Two upright side plates hold the camera in a quadcopter's nose, so we need 20,000 a year. Measure from the middle of the bay's side, x forward and y up.

Floor and roof are at y = -15 and +15, 2.5 and 2 mm thick. Each has a slot 10.1 by 2.1 mm at x = 0. Round 5 mm standoffs at x = ±14.25 pull floor and roof together; the front ones stand 10.75 mm from the aircraft's centreline.

The camera is 19 mm wide and high, and reaches 8 mm behind its M2 pivot screw and 5.5 mm ahead. An M2 lock hole lies 6 mm from the pivot, at 45 degrees forward and up when the camera is level. It must tilt from level to at least 40 degrees up and stay there. Some owners fit a 14 mm camera in a 19 mm bracket, so offer other pivot positions. Crashes shake it hard.

The slots fix a 2 mm sheet, and I rout it from carbon-epoxy plate. A 10 mm tab at each end enters its slot. The shoulders are 30.08 mm apart, 0.08 more than the bay, so the standoffs' screws clamp the plate and it needs no screws of its own. Small undercuts beside the tabs let the shoulders seat flat. The plate is 23 mm long and clears the standoffs by 0.25 mm at each end.

The pivot is at (1.2, -1.5). The camera's rear corners swing at √(9.5² + 8²) = 12.4 mm. The floor is 13.5 mm away and the rear standoffs are 12.95, so it turns freely. At 45 degrees the front corner passes the front standoff by under 0.3 mm.

A curved slot of 6 mm radius runs through 45 degrees about the pivot, so the lock screw holds any tilt. Three more 2.1 mm holes, all further forward and two of them lower, take the bracket. Three windows save weight.

CAD program (CadQuery, mm):

```python
"""Camera plate. Drawn flat, +x forward and +y up. A tab at each end stands in the bottom and top plates, which clamp the shoulders."""

import math

import cadquery as cq

ARM_T = 6
PLATE_T = 2
SHORT_STANDOFF = 22
LONG_STANDOFF = ARM_T + PLATE_T + SHORT_STANDOFF
CORNER_R = 0.85
TIP_R = 0.6
CAMERA_HOLE = 2.1
TAB_L = 10
SHOULDER_NIP = 0.04  # each shoulder stands this proud of the standoffs, so that their screws clamp the plate between floor and roof
CAMERA_L, CAMERA_H = 23, LONG_STANDOFF + 2 * SHOULDER_NIP
TAB_LEAD, TAB_UNDERCUT, UNDERCUT_R = 0.5, 2.4, 0.95
BROW_DEPTH, BROW_H, BROW_R = 1.2, 5, 1
UPPER_WINDOW = [(-10, 12, CORNER_R), (-2.7, 5.2, CORNER_R), (-0.6, 7.2, 4), (7.2, 7.2, CORNER_R), (7.2, 12, CORNER_R)]
LOWER_WINDOW = [(-9.5, -12, CORNER_R), (8.6, -12, CORNER_R), (8.6, -8.3, CORNER_R), (2.2, -8.3, 5), (-1, -2.8, CORNER_R)]
REAR_WINDOW = [(-8.7, -7.2, CORNER_R), (-2.4, -0.3, CORNER_R), (-8.7, 6.6, CORNER_R)]
PIVOT_X, PIVOT_Y = 1.2, -1.5  # the upper rear hole, in which a 19 mm camera tilts clear of floor and standoffs
PIVOT_PITCH = 3.2  # three more holes, forward and lower, for a 14 mm camera in the 19 mm wide bracket that is sold with it
TILT_SLOT_R, TILT_FROM, TILT_RANGE = 6, 45, 45  # struck about the upper rear hole: a second screw locks the camera at any tilt


def outline(corners):
    """A plate inside rounded corners, taken anticlockwise."""
    plate = cq.Workplane("XY").polyline([(x, y) for x, y, _ in corners]).close().extrude(PLATE_T)
    for x, y, radius in corners:
        if radius:
            corner = cq.selectors.NearestToPointSelector((x, y, PLATE_T / 2))
            plate = plate.edges("|Z").edges(corner).fillet(radius)
    return plate


def swing(radius, angle, ahead=0):
    """A point on an arc about the pivot, moved ahead along the tangent."""
    a = math.radians(angle)
    return (radius * math.cos(a) - ahead * math.sin(a), radius * math.sin(a) + ahead * math.cos(a))


x, y, tab, tip = CAMERA_L / 2, CAMERA_H / 2, TAB_L / 2, LONG_STANDOFF / 2 + PLATE_T
flank = [(tab + TAB_UNDERCUT, y, TIP_R), (tab, y - TAB_UNDERCUT, UNDERCUT_R), (tab, tip - TAB_LEAD, 0), (tab - TAB_LEAD, tip, 0)]
upper_tab = flank + [(-u, v, radius) for u, v, radius in reversed(flank)]
lower_tab = [(-u, -v, radius) for u, v, radius in upper_tab]
front = [(x, -y, TIP_R), (x, y - BROW_H - BROW_DEPTH, BROW_R), (x - BROW_DEPTH, y - BROW_H, BROW_R), (x - BROW_DEPTH, y, TIP_R)]

part = outline(front + upper_tab + [(-x, y, TIP_R), (-x, -y, TIP_R)] + lower_tab)
for window in (UPPER_WINDOW, LOWER_WINDOW, REAR_WINDOW):
    part = part.cut(outline(window))

pivot = cq.Workplane("XY", origin=(PIVOT_X, PIVOT_Y, 0))
holes = (
    pivot.pushPoints([(0, 0), (PIVOT_PITCH, 0), (PIVOT_PITCH, -PIVOT_PITCH), (2 * PIVOT_PITCH, -PIVOT_PITCH)])
    .circle(CAMERA_HOLE / 2)
    .extrude(PLATE_T)
)

slot_r = CAMERA_HOLE / 2
inner, outer = TILT_SLOT_R - slot_r, TILT_SLOT_R + slot_r
tilt_mid, tilt_to = TILT_FROM + TILT_RANGE / 2, TILT_FROM + TILT_RANGE
tilt_slot = (
    pivot.moveTo(*swing(outer, TILT_FROM))
    .threePointArc(swing(outer, tilt_mid), swing(outer, tilt_to))
    .threePointArc(swing(TILT_SLOT_R, tilt_to, slot_r), swing(inner, tilt_to))
    .threePointArc(swing(inner, tilt_mid), swing(inner, TILT_FROM))
    .threePointArc(swing(TILT_SLOT_R, TILT_FROM, -slot_r), swing(outer, TILT_FROM))
    .close()
    .extrude(PLATE_T)
)

result = part.cut(holes).cut(tilt_slot)
```
